- Upright web along a drone's wing. It holds two carbon caps apart and carries the shear between them.
- Datum at the root's leading edge: x out from the centreline, y aft, z up from the chord plane. Front face at y 127.5.
- Wing's outer surface there: z +29 and -9 at the root, +21 and -8 near x 1008. Skins 1.1 thick.
- Room: x 128 to 1008.
- Caps, 8 x 1, lie against the skins: upper from x 128 to 905, lower from 335 to 905.
- Ribs, 3 thick, inner faces at x 298, 331, 417, 528.2, 720 and 908.8. They cross the web, halved at z 8.
- A boom's trough, radius 13, passes through at x 316, z -6.7.
- Two carbon tubes run ahead of the web, past the boom: 18 x 16 at y 115, z 15, from x 118 to 420, and 12 x 10 at y 96, z 12, from x 119 to 531.
- Shear at the boom, 3 g: about 93 N.
- 600 a year, one for each wing.

Shear is modest and the height changes all along, so a flat web cut by laser from 3 mm plywood does the job.

It fills the whole room, 880 mm long, and its edges follow both skins with 0.15 mm for glue. Where a cap runs, the edge is lowered by 1.1 mm, so the strip sits on the web and stays flush under the skin.

The boom's hole has 1.2 mm of clearance round the trough and breaks out through the lower edge. Only 0.65 mm slivers part it from the nearest rib slots, so they count for nothing. About 18 mm of web remains above it: 93 / (18 x 3) = 1.7 MPa on average. That is fine for shear. Bending has no lower cap here and must pass through the tubes beside the web.

Six slots, 3.3 mm wide, come up from below to just over z 8. The ribs sit in them from below, and web and ribs hold each other square while the epoxy sets.

The part in FreeCAD (millimetres):

```python
"""Spar web, drawn flat as seen from ahead: x as in the brief, y is the brief's z, and z runs forward from the rear face at the brief's y 130.5."""

import math
import FreeCAD as App
import Part
from FreeCAD import Vector

SIDES = (1, -1)  # upper, lower; in cap_z a cap's rear and front edge
BOND = 0.15  # glue line
PLY = 3  # web and ribs
TAB_PLAY = 0.15
WING_ORIGIN, INCIDENCE = (0, 3, 277), 2
ROOT_X = 118
ROOT_CHORD = 310
SWEEP = 0.081
SKIN_WALL, EDGE_T = 1.1, 0.7  # EDGE_T: half of the trailing edge
SKIN_ROOM = SKIN_WALL + BOND
WING_FOIL = {1: (0.22, 0.27, 0.25), -1: (0.12, 0.05, 0.06)}  # class-shape weights, upper and lower
SLEEVE_ENDS = (420, 301)
WEB_Y, WEB_SPAN = 127.5, (128, 1008)
CAP, CAP_SPANS = (8, 1), {1: (WEB_SPAN[0], 905), -1: (335, 905)}  # carbon strips on the web; the lower one starts beyond the boom
AILERON_SPAN = (532, 908)
END_GAP = 0.8
RIB_XS = {"Inner boom rib": 298, "Outer boom rib": 331, "Sleeve rib": SLEEVE_ENDS[0] - PLY, "Servo rib": AILERON_SPAN[0] - END_GAP - PLY, "Middle rib": 720, "Outer rib": AILERON_SPAN[1] + END_GAP}
BOOM_X = 316
BOOM_Z = 266
NACELLE_R = 13
WING = App.Placement(Vector(*WING_ORIGIN), App.Rotation(Vector(1, 0, 0), -INCIDENCE))
BOOM_IN_WING = WING.inverse() * App.Placement(Vector(BOOM_X, 0, BOOM_Z), App.Rotation())


def curve(points):
    spline = Part.BSplineCurve()
    spline.interpolate(Points=[Vector(*p) for p in points], Parameters=[float(k) for k in range(len(points))])
    return spline.toShape()


def closed(*runs):
    """A wire through runs of points: a spline along each run, straight lines between them."""
    edges = []
    for run, after in zip(runs, (*runs[1:], runs[0])):
        edges.append(curve(run))
        start, end = Vector(*run[-1]), Vector(*after[0])
        if (end - start).Length > 1e-6:
            edges.append(Part.LineSegment(start, end).toShape())
    return Part.Wire(edges)


def foil_z(y, chord, weights, wall=0.0):
    """Height of an aerofoil's side over its chord line, y behind the nose, a wall's thickness under the skin."""
    def skin(v):
        t = min(max(v / chord, 0), 1)
        return chord * math.sqrt(t) * (1 - t) * (weights[0] * (1 - t) ** 2 + 2 * weights[1] * t * (1 - t) + weights[2] * t * t) + EDGE_T * t

    return min(skin(y - wall * math.cos(k * math.pi / 60)) - wall * math.sin(k * math.pi / 60) for k in range(61)) if wall else skin(y)


def wing_nose(x):
    return (x - ROOT_X) * SWEEP


def wing_z(x, y, side, wall=0.0):
    return side * foil_z(y - wing_nose(x), ROOT_CHORD - wing_nose(x), WING_FOIL[side], wall=wall)


def cap_z(x, side):
    """Height of a spar cap's outer face."""
    return side * min(abs(wing_z(x, WEB_Y + (PLY + s * CAP[0]) / 2, side, SKIN_ROOM)) for s in SIDES)


def cap_face(side, inner, outer=0.0, past=0.0):
    """A spar cap seen from ahead, between two depths under its outer face."""
    x0, x1 = CAP_SPANS[side]
    xs = [x0 - past + (x1 - x0 + 2 * past) * k / 8 for k in range(9)]
    return Part.Face(closed([(x, cap_z(x, side) - side * outer, 0) for x in xs], [(x, cap_z(x, side) - side * inner, 0) for x in xs[::-1]]))


def web_face(x0, x1, y, height, wall=SKIN_ROOM):
    """The face that stands between two skins from x0 to x1."""
    xs = [x0 + (x1 - x0) * k / 8 for k in range(9)]
    return Part.Face(closed(*([(x, s * min(abs(height(x, v, s, wall)) for v in (y, y + PLY)), 0) for x in xs[::s]] for s in (-1, 1))))


web = web_face(*WEB_SPAN, WEB_Y, wing_z).extrude(Vector(0, 0, PLY))
caps = [cap_face(s, CAP[1] + 0.1, -2, 0.5).extrude(Vector(0, 0, PLY)) for s in SIDES]
slots = [Part.makeBox(PLY + 2 * TAB_PLAY, 40, PLY, Vector(x - TAB_PLAY, -12 + TAB_PLAY - 40 / 2, 0)) for x in RIB_XS.values()]
boom_z = BOOM_IN_WING.multVec(Vector(0, WEB_Y, 0)).z
nacelle = Part.makeCylinder(NACELLE_R + 1.2, PLY, Vector(BOOM_X, boom_z, 0))

result = web.cut([*caps, *slots, nacelle])
Part.show(result)
```
